A pocket-sized dial indicator needs a cover that closes the rear of its case against garage dust and can be taken off for service. The case's flat rear face is 39.3 mm across with a 26 mm bore, and has three M1.6 threads, 3.3 mm deep, at 16.5 mm radius, 120° apart; the screws are ISO 2009 countersunk, 4 mm long, and nothing may stand proud behind. A recess in that face, 11.6 mm wide, runs from the bore out to 18.7 mm radius at its corners; in it, two screw heads come within 0.14 mm of the case's rear face at about 15 mm radius, the cover may add up to 3.5 mm to the thickness, it carries only handling loads, and 10,000 are needed a year.

With only handling loads and 10,000 a year, a moulding in black ABS fits. It is a 38.4 mm disc, 1.5 mm thick, so its edge stays inside the case's outline and still covers the recess, by 0.46 mm at its outer corners. The side has 2° of draft and the rear edge a 0.2 mm radius.

The inner face is flat where the two screw heads come close. A rim 25.2 mm across, 1 mm wide and 0.8 mm high enters the 26 mm bore and brings the cover within 0.4 mm of centre while the screws are started. Its 0.4 mm root fillets run out right at the bore's edge, so the countersunk screws must centre the cover as it seats.

The three 1.8 mm holes have 90° countersinks opening to 3.7 mm, which set the 3 mm heads 0.05 mm below the surface. About 0.55 mm of straight hole remains under each cone. The screws then reach 2.55 mm into the case, short of the threads' end.

The model, in CadQuery:

```python
"""Back. Its outer face is at z = 0; the case's rear face lies at z = BACK_T."""

from math import cos, radians, sin
import cadquery as cq

EDGE, DRAFT = 0.2, 2
SCREW_HOLE, SINK_D = 1.8, 3.7
BACK_D, BACK_T = 38.4, 1.5
RIM_D, RIM_W, RIM_H, RIM_FILLET = 25.2, 1, 0.8, 0.4
SCREW_R = 16.5
SCREW_ANGLES = (30, 150, 270)


def polar(r, angle, about=(0, 0)):
    return about[0] + r * cos(radians(angle)), about[1] + r * sin(radians(angle))


BACK_SCREWS = [polar(SCREW_R, a) for a in SCREW_ANGLES]

back = (
    cq.Workplane("XY", origin=(0, 0, BACK_T))
    .circle(BACK_D / 2)
    .extrude(-BACK_T, taper=DRAFT)
    .faces("<Z")
    .edges()
    .fillet(EDGE)
)
rim = (
    cq.Workplane("XY", origin=(0, 0, BACK_T))
    .circle(RIM_D / 2)
    .circle(RIM_D / 2 - RIM_W)
    .extrude(RIM_H)
)
rim_foot = cq.selectors.BoxSelector(
    (-RIM_D / 2 - EDGE, -RIM_D / 2 - EDGE, BACK_T - EDGE),
    (RIM_D / 2 + EDGE, RIM_D / 2 + EDGE, BACK_T + EDGE),
    boundingbox=True,
)
back = back.union(rim).edges(rim_foot).fillet(RIM_FILLET)

# The YX plane faces down, with its x along the part's y
back = (
    back.copyWorkplane(cq.Workplane("YX"))
    .pushPoints([(y, x) for x, y in BACK_SCREWS])
    .cskHole(SCREW_HOLE, SINK_D, 90)
)

result = back
```
